Two steel parts on a gearhead's input turn together at up to 6,500 rpm, but the second must float 0.2 mm each way across the axis. The piece between them has to pass 1.7 N m and let them slide.

Measure from the first part's flat face. The second part's face is 2 mm away, with 0.2 mm of end float on top. Each face has two opposite slots, 4 mm wide and 2 mm deep, open outward. The first part's lie at 0° and 180°, the second's at 90° and 270°. Their sides are straight from 13.25 mm off the axis outward, and their inner ends are half round. The first part's flange ends at 34 mm diameter, and its 20 mm shaft passes through the middle.

Play counts: at the output, 80:1 down, this coupling may cost at most 20 arc seconds. There is grease all round. Quantity: 1,200 yearly.

Sliding across two axes asks for a ring with two dogs on each face, one pair square to the other. Phosphor bronze runs well on steel in grease.

The body is 2 mm thick to fill the gap. Outside it matches the 34 mm flange. The 27 mm bore starts the dogs at a radius of 13.5 mm, and so their sides 13.35 mm out along the slot. After 0.2 mm of float they reach 0.1 mm into the slots' round ends, which are less than 0.005 mm narrower there, so the dogs still slide free.

The dogs are 1.8 mm high, 0.2 mm less than the slots are deep. The force on each is 1,700 / (2 × 15.25) = 56 N, or about 9 MPa on its side.

They are 3.96 mm wide. That play of 0.04 mm at both pairs gives 2 × 0.04 / 17 / 80 rad, or 12 arc seconds. Milling scatters it, so each ring is gauged and matched to its slots. The blank is turned from tube and each face is milled down beside its dogs.

The part in CadQuery (millimetres):

```python
"""Oldham ring. z = 0 is the middle of its body, so the first part's flat face lies at z = 1.
The dogs toward +Z slide in the first part's slots and those toward -Z, square to them, in the second's."""

import cadquery as cq

EDGE = 0.3
OLDHAM_D, OLDHAM_BORE, OLDHAM_T = 34, 27, 2
SLOT_W = 4
DOG_H = 1.8
DOG_PLAY = 0.04
STANDING = (True, True, False)


def plain_ring(bore, d, z0, z1, edge=EDGE):
    """A plain ring with its four edges broken."""
    return (
        cq.Workplane("XY", origin=(0, 0, z0))
        .circle(d / 2)
        .circle(bore / 2)
        .extrude(z1 - z0)
        .edges("%CIRCLE")
        .chamfer(edge)
    )


upper_dogs = cq.Workplane("XY", origin=(0, 0, OLDHAM_T / 2)).box(
    2 * OLDHAM_D, SLOT_W - DOG_PLAY, DOG_H, centered=STANDING
)
lower_dogs = cq.Workplane("XY", origin=(0, 0, -OLDHAM_T / 2 - DOG_H)).box(
    SLOT_W - DOG_PLAY, 2 * OLDHAM_D, DOG_H, centered=STANDING
)

result = (
    cq.Workplane("XY")
    .box(2 * OLDHAM_D, 2 * OLDHAM_D, OLDHAM_T)
    .union(upper_dogs)
    .union(lower_dogs)
    .intersect(plain_ring(OLDHAM_BORE, OLDHAM_D, -OLDHAM_T / 2 - DOG_H, OLDHAM_T / 2 + DOG_H))
)
```
